A carriage slides 124 mm along the top of an anodised aluminium beam, 40 mm wide, with edges rounded by 4 mm and an 8.2 mm slot down its middle. We want a bearing layer between the beam and the carriage's aluminium plate.

The plate is 35 mm wide and runs from −20 to 120 mm, measured along the beam from the carriage post's axis. On the centre line:
- M4 screws pass at −12, 12, 47 and 71 mm. They pull two guide keys, each 36 mm long and 14 mm wide under the slot's lips, up against the layer from below.
- An M6 clamping stud passes at 93 mm.
- The end of an M6 screw may stand through at 59 mm.

A 250 N load hangs 150 mm to one side of the beam's centre line. The slide is moved by hand, dry, a few times a day. Keep the layer under 3 mm. 40 a year.

Sliding dry on anodised aluminium calls for a plastic with low friction that does not creep much under a clamp. Acetal sheet, 2 mm thick, does this and is cut by laser with all its holes, so there is no tooling.

The sole follows the plate's outline, 140 by 35 mm, with 2 mm corners. The hanging load tilts the carriage by 250 N × 150 mm = 37.5 N m. The beam's flat top ends 16 mm from the centre line, so a strip 5 mm wide at its edge bears at 13.5 mm, and the guide keys hold about 5.5 mm to the other side. Over these 19 mm the tilt puts some 2.0 kN on the strip. The plate twists far more easily than the sole gives, so most of this falls near the post. On the 38 mm from the sole's end to the end of the first key it is about 10.5 MPa. Acetal gives by about 1% at 20 MPa, so it bears this.

Four 4.5 mm holes pass the key screws, which also hold the sole in place. Two 6.6 mm holes clear the stud and the screw end.

CAD program (CadQuery, mm):

```python
"""Slide sole."""

import cadquery as cq

P30_SIZE = 30
CLEAR = {3: 3.4, 4: 4.5, 5: 5.5, 6: 6.6, 8: 8.5}  # holes for screws
SMALL_LONG_HOLES = (44,)
PLATE_IN = 20
PLATE_L = 140
PLATE_W = 35
SOLE_T = 2
LEVER_AT, KEY_AT, KEY_PITCH = 93, (0, P30_SIZE / 2 + SMALL_LONG_HOLES[0]), 24  # outward from the sliding post

KEY_SCREWS = [x + s * KEY_PITCH / 2 for x in KEY_AT for s in (-1, 1)]

sole = (
    cq.Workplane("XY")
    .box(PLATE_L, PLATE_W, SOLE_T, centered=(True, True, False))
    .translate((PLATE_L / 2 - PLATE_IN, 0, 0))
    .edges("|Z")
    .fillet(2)
    .faces(">Z")
    .workplane(origin=(0, 0, 0))
    .pushPoints([(LEVER_AT, 0), (KEY_AT[1], 0)])
    .hole(CLEAR[6])
    .faces(">Z")
    .workplane(origin=(0, 0, 0))
    .pushPoints([(x, 0) for x in KEY_SCREWS])
    .hole(CLEAR[4])
)

result = sole
```
